This wheel steadies the idle of a small two-stroke twin, and joins its crank to a start shaft and a cooling fan. Heights are from the wheel's underside, on the crank axis.
- Crank: taper 1 : 5, 14.8 mm at height 0; key 3 wide, reaching 8.4 from the axis; M10 × 1 nut, 14 across flats, seated at 12.
- Start shaft: 38 mm flange landing at 42, spigot 26 × 4, four M3 screws on radius 16, at 45 degrees to the key.
- Fan: hub standing at 10, bored 38.3, two M3 screws at radius 22.5, square to the key.
- Store at least 16 J at 2,500 rpm. Top speed 10,900 rpm, torque 4 N m.
- It turns in a 102 mm drum, and the fan's air must pass down through it.
- 100 a year.

Stored energy in a 102 mm drum calls for weight at the rim, so I choose steel, C45, turned from bar. At 98 mm the wheel keeps 2 mm of air all round. The rim is 10 × 10 mm and alone gives 4.3 kg cm². With spokes and boss the wheel reaches about 5.4, and ½ × 0.00054 × 262² = 18.5 J. At top speed the rim runs at 56 m/s, which is only 25 MPa of hoop stress.

Four milled windows let the air through. The spokes between them are 9 mm wide, and two of them carry the fan's threads.

A 38 mm boss rises to the start shaft's flange. Its 26 mm bore centres the spigot and leaves room for a socket on the crank nut. The 6 mm wall takes the four M3 threads in its middle. The keyway is broached through the tapered bore, 0.2 mm deeper than the key, so that the taper seats first.

The taper leaves a 12.6 mm hole at the crank nut's seat. Alone, the 14 mm nut would bear there on a ring 0.7 mm wide at best, and the nut's own chamfer would take much of that. So I put a hardened washer, 10 × 16 × 1.2 mm, under the nut; it rests on 1.7 mm all round, but for the keyway. The 8 mm nut then ends at 21.2, still within the crank's thread, which ends at 22.

The model, in CadQuery:

```python
"""Flywheel."""

import math
import cadquery as cq

SIDES = (-1, 1)  # the fan's two screws lie on either side of the axis
PITCH = {2.5: 0.45, 3: 0.5, 4: 0.7, 5: 0.8, 6: 1, 8: 1, 20: 1}  # ISO metric: coarse to M6, fine above
CRANK_D = 15
CRANK_TAPER = 5
KEY_W = 3
KEYWAY = 8.6
FLYWHEEL_Z, FLYWHEEL_D, FLYWHEEL_T, FLYWHEEL_RIM, FLYWHEEL_SPOKE = 392, 98, 10, 10, 9  # 5.4 kg cm2, which store 18.5 J at 2,500 rpm
FLYWHEEL_SEAT = 12  # a hardened washer, 10 x 16 x 1.2, lies here under the crank nut
FLYWHEEL_BOSS = 38
FLYWHEEL_BORE = 26
FLANGE_SCREW_R = 16
FAN_SCREW_R = 22.5
FLANGE_Z = 434


def polar(r, angle):
    return r * math.cos(math.radians(angle)), r * math.sin(math.radians(angle))


def crank_radius(z):
    """Of the taper, which starts 1 below the flywheel; z is from the flywheel's underside."""
    return (CRANK_D - (z + 1) / CRANK_TAPER) / 2


FAN_SCREWS = [(0, s * FAN_SCREW_R) for s in SIDES]
FLANGE_SCREWS = [polar(FLANGE_SCREW_R, a) for a in range(45, 360, 90)]


def flywheel_blank():
    top, land = FLANGE_Z - FLYWHEEL_Z, crank_radius(FLYWHEEL_SEAT - 1)
    return (
        cq.Workplane("XZ")
        .polyline([
            (crank_radius(0), 0),
            (FLYWHEEL_D / 2, 0),
            (FLYWHEEL_D / 2, FLYWHEEL_T),
            (FLYWHEEL_BOSS / 2, FLYWHEEL_T),
            (FLYWHEEL_BOSS / 2, top),
            (FLYWHEEL_BORE / 2, top),
            (FLYWHEEL_BORE / 2, FLYWHEEL_SEAT),
            (land, FLYWHEEL_SEAT),
            (land, FLYWHEEL_SEAT - 1),
        ])
        .close()
        .revolve(360, (0, 0), (0, 1))
        .edges(cq.selectors.RadiusNthSelector(-1))
        .chamfer(0.5)
        .faces(">Z")
        .edges()
        .chamfer(0.4)
    )


windows = (
    cq.Workplane("XY")
    .circle(FLYWHEEL_D / 2 - FLYWHEEL_RIM)
    .circle(FLYWHEEL_BOSS / 2 + 1)
    .extrude(FLYWHEEL_T)
    .cut(cq.Workplane("XY").rect(FLYWHEEL_D, FLYWHEEL_SPOKE).extrude(FLYWHEEL_T))
    .cut(cq.Workplane("XY").rect(FLYWHEEL_SPOKE, FLYWHEEL_D).extrude(FLYWHEEL_T))
    .edges("|Z")
    .fillet(5.5)
)

keyway = cq.Workplane("XY").box(KEYWAY, KEY_W, FLYWHEEL_SEAT, centered=(False, True, False))

wheel = flywheel_blank().cut(windows).cut(keyway)

wheel = (
    wheel.copyWorkplane(cq.Workplane("XY"))
    .pushPoints(FAN_SCREWS)
    .circle(3 / 2)
    .cutBlind(FLYWHEEL_T)
)

# A blind thread, with the tap drill's hole running on beyond it.
wheel = (
    wheel.copyWorkplane(cq.Workplane("XY", origin=(0, 0, FLANGE_Z - FLYWHEEL_Z)))
    .pushPoints(FLANGE_SCREWS)
    .cboreHole(3 - PITCH[3], 3, 7, 7 + 2.5 * PITCH[3])
)

result = wheel
```
